In a robot's torso joint, this part takes torque from a strain wave gear's cup to the next link. Heights are from its joint face with the link.

- Link: bore 91 mm, flange 116 mm across. A band clamp with a 20° wedge draws the two together. It reaches in to 112 mm diameter and 8.5 mm up. Four 4 mm dowels on a 103.6 mm circle back it up.
- Crossed roller bearing 90 × 106 × 8: this part holds the outer ring, lower face at 10 mm. A ring nut M118 × 1 clamps it.
- A fixed ring 96.6 mm across lies inside, from 5 mm up.
- Gear side: a spacer with a 24 mm pilot seats 4 mm up. Eight M8 screws on a 40 mm circle end 4 mm below the joint face.
- A 15.8 mm cable bush passes through the centre.
- Peak torque 437 N·m; tilting moment 256 N·m.
- 15 a year.

The bearing seat, clamp groove and thread must share one axis, so they are turned in one chucking. The material is 7075, because steel screws pull hard on short threads here.

The floor is 8 mm thick, from 4 mm below the joint face to 4 mm above. The M8 threads run through all of it, one screw diameter. At 20 kN each, the screws carry 8 × 20,000 × 0.15 × 0.020 = 480 N·m by friction, above the 437 N·m peak.

The part of the floor below the joint face is also the pilot, 0.06 mm under the link's bore on the radius. The flange behind the face has the clamp's 20° slope, and the groove is 111 mm across at its root.

The bearing seat is 7.5 mm deep for an 8 mm ring. The ring stands 0.5 mm proud, so the nut clamps the bearing and not the hub. A recess of 98 mm diameter clears the fixed ring by 0.7 mm.

The part in build123d (millimetres):

```python
"""Large output hub."""

import math
from types import SimpleNamespace as Sizes
from build123d import *

LARGE_SPAN = 60
EX = Vector(1, 0, 0)
EZ = Vector(0, 0, 1)


def turned(v, about, angle):
    return v.rotate(Axis((0, 0, 0), about), angle)


PITCH = {2.5: 0.45, 3: 0.5, 4: 0.7, 5: 0.8, 6: 1, 8: 1.25}
FLANGE_SLIP = 0.06
BOND = 0.03


def holes(kind, d, depth, spots, along=-EZ, bore=None, sink=None):
    """Like holes. kind: drill, tap or ream, with "blind" before it if it ends in the metal; bore: a counterbore's diameter and depth; sink: a countersink's diameter."""
    return [Sizes(kind=kind.split()[-1], blind="blind" in kind, d=d, depth=depth, at=Vector(p), along=Vector(along), bore=bore, sink=sink) for p in spots]


def ring(r, count, z=0, start=0):
    return [turned(EX * r, EZ, start + 360 * k / count) + EZ * z for k in range(count)]


def pilot_drill(h):
    """Diameter and depth of the drill that goes first."""
    if h.kind == "tap":
        return round(h.d - PITCH[h.d], 2), h.depth + 2.5 * PITCH[h.d] * h.blind
    return (h.d - 0.1, h.depth + h.blind) if h.kind == "ream" else (h.d, h.depth)


GROOVE_DEPTH, GROOVE_W, V_DEPTH, LIP_T, PILOT_H = 8, 9, 2.5, 4, 4
V_SLOPE = math.tan(math.radians(20))  # on this wedge a clamp's two screws, at 4 kN each, draw the flanges together with 35 kN
V_LAND = LIP_T - V_DEPTH * V_SLOPE
ROLLER_Z = 10
ROLLER_W = 8
NOSE_Z = 5
SPLINE_Z = 35
BELL_Z = 87.5
WINDING_H = 5
TUBE_R = 8
HUB_BORE = TUBE_R + BOND


def actuator_size(**given):
    s = Sizes(**given)
    s.root, s.spline_top, s.boss_z = s.r - GROOVE_DEPTH, SPLINE_Z + s.spline_w, SPLINE_Z - s.cup_l
    s.rim, s.race, s.nose_thread, s.hub_thread = s.root + V_DEPTH, s.roller + ROLLER_W, s.roller - 0.5, s.roller + 14
    s.stack_z, s.can, s.lead_r = BELL_Z - WINDING_H - 2 - s.stack, s.neck - 0.3, (s.stator + s.air_gap) / 2 - 0.5
    s.washer_z = s.boss_z + s.boss_h
    return s


LARGE = actuator_size(name="Large", r=63.5, span=LARGE_SPAN, neck=45.5, spline=55, spline_w=14, spline_bolts=50, spline_screw=(5, 25), spline_hole=5.3, cup=40.4, cup_l=23.8, boss=26, boss_h=6.8, boss_bore=13,
                      boss_bolts=20, boss_screw=8, roller=45, stator=42.5, air_gap=31.5, rotor=25.5, stack=13, rated=157, peak=437, speed=50)


def v_flange(s, z=0, sense=1, land=V_LAND):
    """From the mating face at z over the rim and down into the clamp's groove. An actuator's lip is a wedge; a link's is square, with a land of LIP_T."""
    return [(r, z + sense * h) for r, h in ((s.rim, 0), (s.rim, land), (s.root, LIP_T), (s.root, GROOVE_W))]


def flange_dowels(s, z=0, sense=1, slip=False):
    """Four pins clock a clamped flange and back up its friction. They are pressed into the actuator and slip into the link."""
    return holes("blind ream", 4.1 if slip else 4, 4.2, ring(s.root - 3.7, 4, z, 45), EZ * sense)


def hub_section(s):
    top = ROLLER_Z + ROLLER_W - 0.5
    return [(HUB_BORE, -PILOT_H, 0.5), (s.neck - FLANGE_SLIP, -PILOT_H, 0.8), (s.neck - FLANGE_SLIP, 0), *v_flange(s), (s.hub_thread, GROOVE_W, 0.7), (s.hub_thread, top, 0.7), (s.race, top, 0.5), (s.race, ROLLER_Z),
            (s.roller + 5.3, ROLLER_Z), (s.roller + 4, ROLLER_Z - 1.3), (s.roller + 4, NOSE_Z - 1), (s.boss_bore - 1, NOSE_Z - 1, 0.5), (s.boss_bore - 1, NOSE_Z - 3.5), (HUB_BORE, NOSE_Z - 3.5)]


def hub_taps(s):
    return holes("tap", s.boss_screw, NOSE_Z - 1 + PILOT_H, ring(s.boss_bolts, 8, -PILOT_H), EZ)


def chamfered(points):
    """A half section (r, z); a third number chamfers that corner."""
    out = []
    for before, p, after in zip(points[-1:] + points, points, points[1:] + points[:1]):
        out += [tuple(p[i] + (q[i] - p[i]) * p[2] / math.dist(p[:2], q[:2]) for i in (0, 1)) for q in (before, after)] if len(p) > 2 else [p]
    return out


def half_section(points):
    with BuildSketch(Plane.XZ) as sketch:
        with BuildLine():
            Polyline(chamfered(points), close=True)
        make_face()
    return sketch.sketch


def drill(*lists):
    """Cuts listed holes into the part being built."""
    cutters = []
    for h in sum(lists, []):
        r, (core, deep) = h.d / 2, pilot_drill(h)
        mouth = [(h.bore[0] / 2, -0.5), (h.bore[0] / 2, h.bore[1]), (r, h.bore[1])] if h.bore else [(h.sink / 2, -0.5), (h.sink / 2, 0), (r, h.sink / 2 - r)] if h.sink else [(r, -0.5)]
        foot = [(r, h.depth), (core / 2, h.depth)] * (core < h.d) + [(core / 2, deep), (0, deep + 0.3 * core)] if h.blind else [(r, h.depth + 0.01), (0, h.depth + 0.01)]
        face = Face(Wire.make_polygon([(x, 0, z) for x, z in [(0, -0.5), *mouth, *foot]]))
        cutters.append(Solid.revolve(face, 360, Axis.Z).moved(Plane(h.at, z_dir=h.along).location))
    add(cutters, mode=Mode.SUBTRACT)


def turned_piece(points, *hole_lists):
    with BuildPart() as piece:
        revolve(half_section(points), Axis.Z)
        if hole_lists:
            drill(*hole_lists)
    return piece.part


s = LARGE

result = turned_piece(hub_section(s), hub_taps(s), flange_dowels(s))
```
